A heater controller's case, 120 wide, 110 deep and 297 mm high, hangs by its right side wall, which is this part, and weighs about 3 kg. Front and back plates, 1.5 mm thick, lie within the depth and screw on with M3 at 52 mm from the case's middle, at heights 11, 186 and 286 mm; top and bottom lids of 1.5 mm lap over the wall's outside with M3 screws 18 and 92 mm from the front, at heights 10 and 287. Outside, a bracket has M4 threads 50 and 90 mm from the front, at heights 70 and 230. The case holds a 220 V supply, so the wall must be earthed: a lead's lug screws to an M3 weld standoff, 6 mm across and 8 long, on the inner face, 70 mm from the front at height 45. An electronics module 82 mm wide must pass in from the front; 300 cases are made a year.

The wall has to hold the case's weight and offer threads on three of its faces, all in thin sheet. I cut it from 1.5 mm steel and bend it to a channel 291 mm high, with a flange at front and back.

The flanges lie one sheet thickness inside the case's depth, so the plates finish flush. They end 44.75 mm from the middle, which leaves the module 3.75 mm on this side. Sheet this thin holds no useful M3 thread, so the ten plate and lid screws get 4.2 mm holes for self-clinching nuts. The six in the flanges end 1.4 mm from the bend, which would pull them out of round; they are cut at 3 mm and drilled to 4.2 after bending.

Four plain 4.5 mm holes take the bracket's screws from inside. The weight acts about 58 mm from the wall: 30 x 58 / 160 = 11 N of pull at the upper pair, far below what the sheet bears. The program draws the sheet without its earth standoff, which is welded on before coating. The ten nuts are pressed in before coating too, as powder would narrow their holes. Powder coating finishes the wall, with the nuts' threads masked, and also the standoff's thread and end face, so that the earth lug meets bare metal.

The part in CadQuery (millimetres):

```python
"""Case right."""

import cadquery as cq

CLEAR = {2: 2.4, 3: 3.4, 4: 4.5, 5: 5.5, 6: 6.6}
CLINCH = {3: (4.2, 6.3, 1.5), 4: (5.4, 7.9, 2)}  # self-clinching nuts: hole, body, height
SHEET_T = 1.5
CASE_W = 120
CASE_D = 110
CASE_H = 297
FACE_SCREW_X, FACE_SCREW_Z, LID_SCREW_Y, LID_SCREW_Z = 52, (11, 186, 286), (18, 92), 10
BRACKET_Z = (70, 230)
BRACKET_CASE_Y = (50, 90)

CASE_SIDE_X = CASE_W / 2 - SHEET_T
LID_SCREWS = [(y, z) for y in LID_SCREW_Y for z in (LID_SCREW_Z, CASE_H - LID_SCREW_Z)]


def make_case_right():
    width = 13 + SHEET_T / 2
    front = cq.Workplane("XZ")
    right = cq.Workplane("YZ", origin=(CASE_SIDE_X, 0, 0))
    return (
        cq.Workplane("XY", origin=(CASE_SIDE_X - width, SHEET_T, 2 * SHEET_T))
        .box(width, CASE_D - 2 * SHEET_T, CASE_H - 4 * SHEET_T, centered=False)
        .edges("|Z and >X")
        .fillet(2 * SHEET_T)
        .faces("<X or <Z or >Z")
        .shell(-SHEET_T)
        .copyWorkplane(front)
        .pushPoints([(FACE_SCREW_X, z) for z in FACE_SCREW_Z])
        .circle(CLINCH[3][0] / 2)
        .cutBlind(-CASE_D)
        .copyWorkplane(right)
        .pushPoints(LID_SCREWS)
        .circle(CLINCH[3][0] / 2)
        .cutBlind(-SHEET_T)
        .copyWorkplane(right)
        .pushPoints([(y, z) for y in BRACKET_CASE_Y for z in BRACKET_Z])
        .circle(CLEAR[4] / 2)
        .cutBlind(-SHEET_T)
    )


result = make_case_right()
```
